Design the fold-out child seat for a miniature shopping cart, in blue, 200,000 a year. It hangs on a 1.6 mm cross wire of the rear gate, our datum. Distances are square to the gate (forward) and along it (up or down). The closed gate leans 18 degrees, foot forward.

Gate uprights of 1.6 mm stand 5.0 and 15.1 mm either side of the middle, their centres 1.3 mm behind the datum. Nothing may stick out behind them.

A tipping seat back, 41 mm clear between its legs, has two 1.6 mm cross wires. Folded, they lie 0.3 forward and 4.4 down, and 2.2 forward and 3.8 up. Tipped open, they lie 10.3 forward and 8.2 down, and 17.0 forward and 3.2 down. The lower wire must lift the seat to within 10 degrees of level and be stopped by it, with up to 16 N. The seat must go on after plating, without screws or glue, and not come off in use.

Polypropylene suits this: it springs for the clips, slides on wire and moulds in blue. The seat is a 1.4 mm plate, 31.2 mm wide, reaching 18 mm from the hinge.

Two knuckles, 7.4 mm wide, fit between the uprights. Their 1.9 mm bores turn on the wire, and 1.3 mm mouths snap over it. The jaws are cut short to end within the uprights when folded. As the seat opens, the backs of the knuckles turn to the rear, where the uprights' backs lie 2.1 mm behind the datum. A 2.3 mm round, as in front, would stand 0.2 mm behind them, so the backs have a 2.1 mm radius about the hinge, which leaves 1.15 mm of wall behind the bore. The lower wire pushes the seat forward, so the bores' 0.15 mm of play draws the knuckles in, not out. Slides from both sides form the bores.

Under each side edge a sloping runner guides the lower wire from folded to open, where the plate lies 6 degrees nose-down. There the wire meets a lip 1.8 mm thick. The 16 N acts 4.1 mm below its root and gives about 4 MPa.

The lip is 5.3 mm deep, and raised pads stand on the plate above it. Together they measure 7.4 mm against 6.8 between the two wires, so the seat cannot slip out.

The model, in FreeCAD:

```python
"""Seat. About its hinge, the x axis, which is the datum wire. y runs out along the plate and z square to it,
up when the seat is open. Folded, y points down along the gate, 18 degrees forward of it. The back's low wire rides along the runners until it meets the lip.
Lip and pads together cannot pass between the back's two wires, so the seat cannot be lifted off."""

import FreeCAD as App
import Part
from FreeCAD import Vector
from math import acos, asin, atan2, degrees, hypot, radians, sqrt, tan

MESH_D = 1.6
BELT_D = 1.8
FRAME_D = 1.8
RIM_D = 2.0
SET_DOWN = 0.3  # crossed wires sink into each other at a resistance weld
SLOPE = 5.5
FLOOR_Y, FLOOR_Z, FLOOR_L, WALL_H = 4, 41.8, 88, 29.8
RIB_FIRST = 11.5
RIM_L = 98
RIM_PROUD = 0.8
EYE_PLAY = 0.3
GATE_H = 48.8
GATE_SEAT_AT = 17
GATE_LOW_AT = 37
BACK_LOW_AT = 15.3
BACK_SWING = 40
SEAT_W, SEAT_T, SEAT_EDGE_R, SEAT_REAR, SEAT_FRONT, SEAT_HANG = 31.2, 1.4, 1.2, 1.1, 18, 18
KNUCKLE_W, KNUCKLE_X, KNUCKLE_R = 7.4, 10, 2.3
KNUCKLE_BACK_R = 2.1  # keeps the knuckles from standing out behind the gate's uprights as the seat opens
LIP_T, LIP_H, NOTCH_W, NOTCH_H = 1.8, 5.3, 6, 3  # the lip is deep enough to keep the seat on the back's wire
KNUCKLE_BORE, KNUCKLE_MOUTH, JAW_H = 1.9, 1.3, 1.6  # the jaws end within the gate's uprights
RUNNER_T, RUNNER_START, SEAT_TILT = 1.4, 3, 6  # gussets of the lip, which lift the seat to near level
PAD_H, PAD_L, PAD_RAMP = 0.7, 4.5, 2  # raised ends of its top, under the back's high wire
DISH_W, DISH_L, DISH_R, DISH_DEPTH = 21, 8, 3.5, 0.2  # hollow in its top
DRAFT, ROOT_R, LEAD_IN = 1, 0.4, 20


def crossing(a, b):
    """Distance between the centres of two wires that are welded across each other."""
    return (a + b) / 2 - SET_DOWN


def place(y=0, z=0, turn=0):
    """A place in the side view, turned about x."""
    return App.Placement(Vector(0, y, z), App.Rotation(Vector(1, 0, 0), turn))


def point(at, y=0, z=0):
    return at.multVec(Vector(0, y, z))


FLOOR = place(FLOOR_Y, FLOOR_Z, SLOPE)
WALL = FLOOR * place(FLOOR_L, turn=-2 * SLOPE)
MESH_GAP, BELT_GAP = crossing(MESH_D, MESH_D), crossing(MESH_D, BELT_D)
UPPER = WALL * place(BELT_GAP, WALL_H)
RIM = UPPER * place(RIM_PROUD, (BELT_D + RIM_D) / 2)
GATE_EYE_R, BACK_EYE_R = ((pin + EYE_PLAY + FRAME_D) / 2 for pin in (RIM_D, MESH_D))
GATE_WIRE_Y, BACK_WIRE_Y = (r + crossing(FRAME_D, MESH_D) for r in (GATE_EYE_R, BACK_EYE_R))
GATE_PIN = point(RIM, y=-RIM_L)
TO_RIB, GATE_REACH = point(FLOOR, RIB_FIRST, MESH_GAP) - GATE_PIN, hypot(GATE_H, GATE_EYE_R)
GATE_LEAN = degrees(atan2(TO_RIB.y, -TO_RIB.z) - atan2(GATE_EYE_R, GATE_H) + acos(
    (TO_RIB.Length ** 2 + GATE_REACH ** 2 - ((MESH_D + FRAME_D) / 2) ** 2) / (2 * TO_RIB.Length * GATE_REACH)))
GATE = place(GATE_PIN.y, GATE_PIN.z, GATE_LEAN)
BACK_FOLD = degrees(asin((BACK_WIRE_Y + SET_DOWN) / hypot(BACK_WIRE_Y, BACK_LOW_AT)))
BACK = GATE * place(GATE_WIRE_Y, -GATE_LOW_AT, 180 - BACK_FOLD)
SEAT = GATE * place(GATE_WIRE_Y, -GATE_SEAT_AT, SEAT_HANG - 90)
SEAT_SWING = 90 - GATE_LEAN - SEAT_HANG - SEAT_TILT


def wire_under_seat(back, seat):
    """Where the back's low wire lies in the seat's side view, with both swung open by these angles."""
    return point((SEAT * place(turn=seat)).inverse() * BACK * place(turn=-back), BACK_WIRE_Y, -BACK_LOW_AT)


def clip_mouth(bore, mouth, reach):
    """Section of a wire's seat in a clip: a bore, and a narrower mouth with a lead-in, toward -z."""
    r, neck = bore / 2, mouth / 2
    flare = neck + (reach - r) * tan(radians(LEAD_IN))
    throat = sqrt(r ** 2 - neck ** 2)
    arc = Part.Arc(Vector(0, neck, -throat), Vector(0, 0, r), Vector(0, -neck, -throat)).toShape()
    sides = Part.makePolygon([
        Vector(0, -neck, -throat),
        Vector(0, -neck, -r),
        Vector(0, -flare, -reach),
        Vector(0, flare, -reach),
        Vector(0, neck, -r),
        Vector(0, neck, -throat),
    ])
    return Part.Face(Part.Wire([arc, *sides.Edges]))


def prism(points, along):
    return Part.Face(Part.makePolygon([*points, points[0]])).extrude(along)


def drafted(x, y, z, width, length):
    """A block as deep as the lip, down from its top corner at x, y, z, with draft on all four sides."""
    inset = LIP_H * tan(radians(DRAFT))
    block = Part.makeWedge(
        0, 0, 0, inset, inset,
        width, LIP_H, length, length - inset, width - inset,
    )
    return block.rotated(Vector(0, 0, 0), Vector(1, 0, 0), -90).translated(Vector(x, y, z))


def rounded(shape, radius, *middles):
    """The shape with fillets on the edges that have their middles at these y and z."""
    edges = [
        edge for edge in shape.Edges
        if any(hypot(edge.CenterOfMass.y - y, edge.CenterOfMass.z - z) < 1e-4 for y, z in middles)
    ]
    return shape.makeFillet(radius, edges)


under = KNUCKLE_R - SEAT_T
folded, opened = wire_under_seat(0, 0), wire_under_seat(BACK_SWING, SEAT_SWING)
ramp = (opened - folded).normalize()
track = opened + Vector(0, -ramp.z, ramp.y) * (MESH_D / 2)
lip_y, lip_z = opened.y + MESH_D / 2 - (under - opened.z) * tan(radians(DRAFT)), under - LIP_H
pad_y, pad_z = SEAT_FRONT - PAD_L, KNUCKLE_R + PAD_H

# runners
start, end = (Vector(-SEAT_W, y, track.z + (y - track.y) * ramp.z / ramp.y) for y in (0, SEAT_FRONT))
below_track = prism(
    [start, Vector(-SEAT_W, 0, -2 * LIP_H), Vector(-SEAT_W, SEAT_FRONT, -2 * LIP_H), end],
    Vector(2 * SEAT_W, 0, 0),
)
runners = [
    drafted(x, RUNNER_START, under, RUNNER_T, lip_y + LIP_T / 2 - RUNNER_START).cut(below_track)
    for x in (SEAT_W / 2 - RUNNER_T, -SEAT_W / 2)
]

# lip
notch_top = NOTCH_W / 2 - NOTCH_H * tan(radians(DRAFT))
notch = prism(
    [
        Vector(-NOTCH_W / 2, 0, lip_z), Vector(NOTCH_W / 2, 0, lip_z),
        Vector(notch_top, 0, lip_z + NOTCH_H), Vector(-notch_top, 0, lip_z + NOTCH_H),
    ],
    Vector(0, SEAT_FRONT, 0),
)
lip = drafted(-SEAT_W / 2, lip_y, under, SEAT_W, LIP_T).cut(notch)

plate = Part.makeBox(SEAT_W, SEAT_FRONT - SEAT_REAR, SEAT_T, Vector(-SEAT_W / 2, SEAT_REAR, under))
plate = rounded(plate, SEAT_EDGE_R, (SEAT_REAR, KNUCKLE_R), (SEAT_FRONT, KNUCKLE_R))
seat = plate.multiFuse([lip, *runners]).removeSplitter()
seat = rounded(seat, ROOT_R, (lip_y, under))

pad = prism(
    [
        Vector(NOTCH_W / 2, y, z) for y, z in (
            (pad_y, under), (SEAT_FRONT, under), (SEAT_FRONT, pad_z),
            (pad_y + PAD_RAMP, pad_z), (pad_y, KNUCKLE_R),
        )
    ],
    Vector((SEAT_W - NOTCH_W) / 2, 0, 0),
)
pad = rounded(pad, PAD_H, (SEAT_FRONT, pad_z))
pads = [pad, pad.mirror(Vector(0, 0, 0), Vector(1, 0, 0))]

# knuckles
jaw_y, back_jaw_y = (sqrt(r ** 2 - JAW_H ** 2) for r in (KNUCKLE_R, KNUCKLE_BACK_R))
jaw, back_jaw = Vector(0, jaw_y, -JAW_H), Vector(0, back_jaw_y * -1, -JAW_H)
top, front = Vector(0, 0, KNUCKLE_BACK_R), Vector(0, KNUCKLE_R, 0)
section = Part.Face(Part.Wire([
    Part.Arc(back_jaw, Vector(0, -KNUCKLE_BACK_R, 0), top).toShape(),
    *Part.makePolygon([top, Vector(0, KNUCKLE_R, KNUCKLE_BACK_R), front]).Edges,
    Part.Arc(front, (front + jaw).normalize() * KNUCKLE_R, jaw).toShape(),
    Part.LineSegment(jaw, back_jaw).toShape(),
]))
mouth = clip_mouth(KNUCKLE_BORE, KNUCKLE_MOUTH, JAW_H)
mouth = mouth.translated(Vector(-SEAT_W / 2, 0, 0)).extrude(Vector(SEAT_W, 0, 0))
knuckles = [
    section.translated(Vector(x - KNUCKLE_W / 2, 0, 0)).extrude(Vector(KNUCKLE_W, 0, 0)).cut(mouth)
    for x in (KNUCKLE_X, -KNUCKLE_X)
]

dish = Part.makeBox(DISH_W, DISH_L, DISH_DEPTH, Vector(-DISH_W / 2, RUNNER_START, KNUCKLE_R - DISH_DEPTH))
dish = rounded(dish, DISH_R, (RUNNER_START + DISH_L, KNUCKLE_R - DISH_DEPTH / 2))

result = seat.multiFuse([*pads, *knuckles]).cut(dish).removeSplitter()
Part.show(result)
```
